An oil strainer hangs upright in the pipework of a compressor and needs something firm to be clipped to. Datum: the point on the base pan under the strainer's axis, x to the right, y to the rear.

- Clip: bought, 14.4 mm wide. Its flat leg lies upright in the plane x = 23.3, and its M5 screw sits at y = -30, 162 mm above the pan. The leg ends 6 mm past the screw.
- Base pan: 3 mm mild steel, flat here, about 590 mm square. Its edges are folded down 33 mm, the rear one at y = 46.
- Held mass: 0.6 kg with oil and fittings.
- The compressor shakes the pipework at 48 Hz, and the support's own frequency must lie well clear of that.
- Behind: a hot 12 mm pipe crosses at y = 35.
- Dry indoor air.
- Quantity: 300 a year.

Stiffness decides this part. A 40 × 5 flat bar bending over 162 mm gives 62 N/mm, and with 0.6 kg it swings at about 50 Hz, right on the compressor's 48 Hz. Standard 40 × 40 × 5 angle has at least 22,600 mm⁴ about its weakest axis, which gives 3,300 N/mm and about 370 Hz on a rigid pan. The pan's own give takes most of that away. As a 3 mm plate held at its folded edges, it resists the foot's rocking front to rear with about 2,600 N·m per radian, or 100 N/mm at the screw. That leaves little more than 60 Hz, too near 48 Hz. So the pan's designer is asked for a rib: 25 × 5 flat bar on edge, 580 mm long, welded under the pan from front to rear at x = 23.3 to 28.3, right beneath the leg that carries the clip. It ends 5 mm above the lower edges of the folds. With a 30 mm strip of the pan it has about 17,000 mm⁴, and carried at the folds it gives about 980 N/mm at the screw. With the angle's own give that makes about 750 N/mm, or well over 150 Hz. Side to side the pan gives about 170 N/mm without help, so the support then swings at about 80 Hz.

The angle is sawn 174 mm long, 12 mm past the screw. One leg lies in the clip's plane and has a tapped M5 hole 8 mm from its free edge, so no nut has to be held behind it. The other leg points away from the strainer, and its back stays 27 mm clear of the hot pipe. The square-cut foot is welded to the pan, and both are powder coated together.

The part in FreeCAD (millimetres):

```python
"""Strainer stand. The origin is the foot of the outer corner; the clip lies on x = 0."""

import FreeCAD as App
import Part
from FreeCAD import Vector

BASE_Z = 73
STAND, STAND_WALL, STAND_EDGE, STRAINER_CLIP_Z = 40, 5, 8, 235  # the strainer's angle; its screw lies so far from the leg's edge
STAND_H = STRAINER_CLIP_Z + 12 - BASE_Z

STAND_SCREW = (STAND_EDGE - STAND, STRAINER_CLIP_Z - BASE_Z)

points = [(0, 0), (0, -STAND), (STAND_WALL, -STAND), (STAND_WALL, -STAND_WALL), (STAND, -STAND_WALL), (STAND, 0), (0, 0)]
profile = Part.Face(Part.makePolygon([Vector(x, y, 0) for x, y in points]))
stand = profile.extrude(Vector(0, 0, STAND_H))
stand = stand.cut(Part.makeCylinder(5 / 2, STAND_WALL, Vector(0, *STAND_SCREW), Vector(1, 0, 0)))  # M5

result = stand
Part.show(result)
```
